In a three-phase 60 Hz transformer wound for 5 V a turn, a yoke at the top and one at the bottom join three core legs, each 85 wide and 150 deep, at 190 centres. The upper yoke can only go on once the coils are over the legs; clamps then squeeze each yoke from front and back, and in the upper one they also grip an earthing strip, 20 x 0.4, that reaches 40 in from the yoke's outer edge, 180 from its middle and 10 behind its front face. Losses must be low, because the core is potted in a sealed case without vents, and 600 yokes are made a year.

Low loss asks for thin sheet with its grain along the flux, so the yoke is a stack of 0.23 grain-oriented strip, sheared to shape. It is 85 high and 150 deep like the legs, and at 95.5% steel the flux density is 5/(4.44 × 60 × 0.085 × 0.150 × 0.955) = 1.54 T.

The ends are mitred at 45°, and a V notch takes the middle leg, so that the flux turns the corner with little travel across the grain. Two outlines alternate every two sheets, in 311 packets of 0.48. The outer edge is 465 or 445 long, and the notch 42.5 or 52.5 deep. Each joint is thus bridged by steel in the next packet, where a joint in one plane would be an air gap right through. A packet of 10 would hold some 40 sheets, and flux from its middle would have to cross about 20 of them to reach that bridge, which drives eddy currents in the plane of the sheets. In a packet of two, every sheet lies against its bridge. The legs must mesh with this, so their designer is asked for the same 311 packets of two sheets.

The strips can be laced in after the coils. For the earthing strip they simply part 10 behind the front face, and no sheet is cut.

CAD program (CadQuery, mm):

```python
"""Core yoke, drawn as the lower one lies, with its outer edge down and its front toward +X; the upper one is turned over about X."""

import cadquery as cq

PACKETS = 311  # of two sheets, so that each sheet lies against the steel that bridges its joint
CORE_LAP = 10
LEG_W = 85
STACK = 150
WINDOW_W = 105
LEG_PITCH = LEG_W + WINDOW_W
CORE_W = 2 * LEG_PITCH + LEG_W
STRIP_W, STRIP_T, STRIP_TUCK, STRIP_Y = 20, 0.4, 40, 180  # the core's one earth, toward the yoke's end, where the clamps squeeze hardest
STRIP_IN = 10  # behind the front face


def core_stack(halves):
    """Packets of two outlines in turn; each outline is given up to the plane in the middle."""
    packet = STACK / PACKETS
    stack = cq.Workplane("YZ")
    for k in range(PACKETS):
        right = halves[k % 2]
        left = [(-y, z) for y, z in reversed(right[1:-1])]
        stack.add(
            cq.Workplane("YZ")
            .workplane(offset=k * packet - STACK / 2)
            .polyline(right + left)
            .close()
            .extrude(packet)
        )
    return stack.combine()


end, window, half = CORE_W / 2, CORE_W / 2 - LEG_W, LEG_W / 2
long = [(0, -half), (end, -half), (end, CORE_LAP - half), (window + CORE_LAP, half), (half, half), (0, 0)]
short = [(0, -half), (end - CORE_LAP, -half), (window - CORE_LAP, half), (half + CORE_LAP, half), (0, -CORE_LAP)]
yoke = core_stack([long, short])

# no sheet is cut for the earth strip: those of the upper yoke part round it and pinch it, which is drawn as a slit
slit = cq.Workplane("XY", origin=(STACK / 2 - STRIP_IN, -STRIP_Y, -half)).box(
    STRIP_T, STRIP_W, STRIP_TUCK, centered=(False, True, False)
)

result = yoke.cut(slit)
```
